Housing at the end of a duct robot's lifting arm, 200 a year. The brush shaft lies 530 mm from the arm's pivot. Datum: brush shaft's axis, y to the rear, z up.
- Holds a twin-shaft gear motor between its side walls. The case with its standoffs is 69 mm wide. The shafts reach 65 mm to each side. The motor behind is 42 mm thick, with its top at z = 43. Both come as one unit.
- A bearing flange sits on each side: 28 mm spigot round the shaft, M3 screws at ±18 in y and z, 48 mm square.
- Front plate at y = -24.5, screwed to the gear motor. Rear plate, joined to the arm, at y = 115, welded in between the side walls.
- A removable floor, screwed to both plates, lies at z = -30 and from y = 77 rises at 45 degrees.
- Cooling air enters each side through a 30 x 65 filter centred at y = 52.5, z = 7. Its frame has 2 mm pegs 32.5 mm apart.
- Brush torque 2 N m, dusty air.

The shafts are 130 mm across and the housing only 72, so the motor can't drop in from below. I make an open U and cut a 12 mm slot in each wall from the front edge to the shaft. The motor slides in from the front, and the flanges then cover the slots but for 0.5 mm at the front edge. There a 68.5 mm wide bar on the motor's front stands behind the gap. At the shaft the slot ends in a 29 mm hole for the flange's spigot.

The inside is 69 mm wide, so the flange screws clamp the walls onto the standoffs. The top lies at z = 46, just over the motor. The lower rear corners are cut at 45 degrees to meet the floor.

Each wall has twelve air slots of 26 x 3 mm within the filter's area, about 910 mm², and two holes for the pegs.

At 1.5 mm the shell weighs about 100 g in 5052. Steel would add some 200 g, which is 0.95 N m at the pivot of the level arm, as the shell's centre of mass lies 485 mm from it. It is laser-cut and bent twice. The holes for the flanges and their screws have 0.6 mm of extra play, because they must line up across two bends.

The part in build123d (millimetres):

```python
"""Head shell."""

from build123d import *

SHEET = 1.5
CLEAR = {3: 3.4, 4: 4.5, 5: 5.5, 6: 6.6, 8: 8.4}
SIDES = (-1, 1)
ARM_TOP = 26
ARM_L = 412
END_PLATE_T = 3
REACH, DROP = 530, 20  # the brush shaft along and under the arm's axis
HEAD_W, HEAD_FRONT, HEAD_BOTTOM, HEAD_HEEL = 72, -26, -30, 77
HEAD_TOP, HEAD_BACK = ARM_TOP + DROP, REACH - ARM_L - END_PLATE_T
HEAD_KNEE = HEAD_BOTTOM + HEAD_BACK - HEAD_HEEL  # the back slants at 45 degrees
SHELL_FRONT, SHAFT_SLOT = HEAD_FRONT + SHEET, 12  # the gear motor slides in from the front, its shafts along slots that the flanges cover
SHELL_PLAY = 0.6  # added to the holes that lie across the shell's bends
VENT_W, VENT_PITCH = 3, 5
INLETS, INLET_ROWS, INLET_L, INLET_AT = 6, 2, 26, (52.5, 7)
FILTER_W = 30
POCKET_RIM = 2.5
POCKET_PEG = 2
POCKET_PEGS = [(s * (FILTER_W + POCKET_RIM) / 2, 0) for s in SIDES]
FLANGE_SCREWS = [(a * 18, b * 18) for a in SIDES for b in SIDES]
FLANGE_SPIGOT_D = 28


def corners(sketch, *points):
    return [sketch.vertices().sort_by_distance((*p, 0))[0] for p in points]


def folded(line, t):
    """The section of a bent sheet: the metal lies to the left of the line."""
    ways = [(Vector(*b) - Vector(*a)).normalized() for a, b in zip(line, line[1:])]
    pairs = list(zip(ways[:1] + ways, ways + ways[-1:]))
    other = [(x - t * (a.Y + b.Y) / (1 + a.dot(b)), y + t * (a.X + b.X) / (1 + a.dot(b))) for (x, y), (a, b) in zip(line, pairs)]
    with BuildSketch() as section:
        Polygon(*line, *other[::-1], align=None)
        for p, q, (a, b) in list(zip(line, other, pairs))[1:-1]:
            outside, inside = (p, q) if a.cross(b).Z > 0 else (q, p)
            fillet(corners(section, inside), t)
            fillet(corners(section, outside), 2 * t)
    return section.sketch


x = HEAD_W / 2
with BuildPart() as shell:
    extrude(Plane.XZ.offset(-SHELL_FRONT) * folded([(x, HEAD_BOTTOM), (x, HEAD_TOP), (-x, HEAD_TOP), (-x, HEAD_BOTTOM)], SHEET), HEAD_BACK - SHELL_FRONT, dir=(0, 1, 0))
    with BuildSketch(Plane.YZ):
        Polygon((HEAD_HEEL, HEAD_BOTTOM), (HEAD_BACK, HEAD_BOTTOM), (HEAD_BACK, HEAD_KNEE), align=None)
        Circle((FLANGE_SPIGOT_D + 0.4 + SHELL_PLAY) / 2)
        Rectangle(-HEAD_FRONT, SHAFT_SLOT, align=(Align.MAX, Align.CENTER))
        with Locations(*FLANGE_SCREWS):
            Circle((CLEAR[3] + SHELL_PLAY) / 2)
        with Locations(INLET_AT), GridLocations(VENT_PITCH, INLET_L + VENT_W, INLETS, INLET_ROWS):
            SlotOverall(INLET_L, VENT_W, rotation=90)
        with Locations(INLET_AT), Locations(*POCKET_PEGS):
            Circle(POCKET_PEG / 2 + 0.2)
    extrude(amount=x, both=True, mode=Mode.SUBTRACT)

result = shell.part
```
